Two of these hold down a 5.9 kg battery in a vehicle without suspension; allow for a jolt of 5 g upward. The battery is 230 mm wide and 150 high, with edges rounded to 5 mm. It stands on a pad of closed-cell EPDM foam, 226 x 146 x 4 mm, and its underside should end up 3 mm above the tray, where the pad is squeezed by 1 mm. M6 studs stand 11 mm out of the tray, 132 mm to each side of the battery's middle, and the tray ends at 142 mm. The holders cross the battery 48 and 50 mm from its terminals' line; the terminals are 18 mm across and covered. Cables pass 7 mm above the battery. It must come out with a spanner only. Yearly need: 40.

A rigid hat over the battery, on the studs that are there, needs no buckle and can't work loose by stretching. It is laser-cut from 3 mm 5052 sheet, 25 mm wide, and bent four times, feet first.

Inside, it measures 232 mm across, which leaves 1 mm on each side of the battery, and 153 mm high. With its feet on the tray, the top therefore presses the battery down until the pad has given its 1 mm. The 4 mm inside bends clear the battery's 5 mm edges, and the top takes 3 of the 7 mm under the cables.

The feet end at 142 mm and have 6.6 mm holes. A 5 g jolt is 289 N, or 72 N a stud. The squeezed pad pushes all the time: soft closed-cell EPDM gives up to 0.035 MPa when squeezed by a quarter, which over the pad is 1155 N, or 289 N a stud. Together that is 361 N. With 14.5 mm from leg to stud, the foot bends with at most 5.2 N m, about 140 MPa, below the 193 MPa at which 5052-H32 yields. The top bears on the battery near its edges, 7.5 mm from the legs' middle, and bends less. A medium foam, with up to 0.063 MPa, could bend the feet for good, so the pad must be of the soft grade.

The part in OpenSCAD (millimetres):

```openscad
// Battery strap.

$fn = 96;

CLEAR_6 = 6.6;  // clearance hole for M6, ISO 273
SHEET = 3;
BEND_R = 4;
BATTERY = [230, 150, 150];
PAD_GAP = 3;
STRAP_W = 25;
STUD_X = 132;
STRAP_END = 142;
STRAP_LEG = BATTERY[0] / 2 + 1;
STRAP_H = PAD_GAP + BATTERY[2];

eps = 0.1;

// centres of the bends, at the feet and at the top
FOOT_X = STRAP_LEG + SHEET + BEND_R;
FOOT_Z = SHEET + BEND_R;
TOP_X = STRAP_LEG - BEND_R;
TOP_Z = STRAP_H - BEND_R;

function arc(centre, r, from, to, steps = $fn / 4) =
    [for (i = [0:steps])
        let (a = from + (to - from) * i / steps)
        centre + r * [cos(a), sin(a)]];

// The line of the strap, t into the thickness of the sheet.
function strap_line(t) = concat(
    [[-STRAP_END, t]],
    arc([-FOOT_X, FOOT_Z], BEND_R + SHEET - t, -90, 0),
    arc([-TOP_X, TOP_Z], BEND_R + t, 180, 90),
    arc([TOP_X, TOP_Z], BEND_R + t, 90, 0),
    arc([FOOT_X, FOOT_Z], BEND_R + SHEET - t, 180, 270),
    [[STRAP_END, t]]
);

function reversed(list) = [for (i = [len(list) - 1:-1:0]) list[i]];

// The section of the bent sheet.
module folded() {
    polygon(concat(strap_line(0), reversed(strap_line(SHEET))));
}

difference() {
    rotate([90, 0, 0])
        linear_extrude(height = STRAP_W, center = true)
            folded();
    for (x = [-STUD_X, STUD_X])
        translate([x, 0, -eps])
            cylinder(d = CLEAR_6, h = SHEET + 2 * eps);
}
```
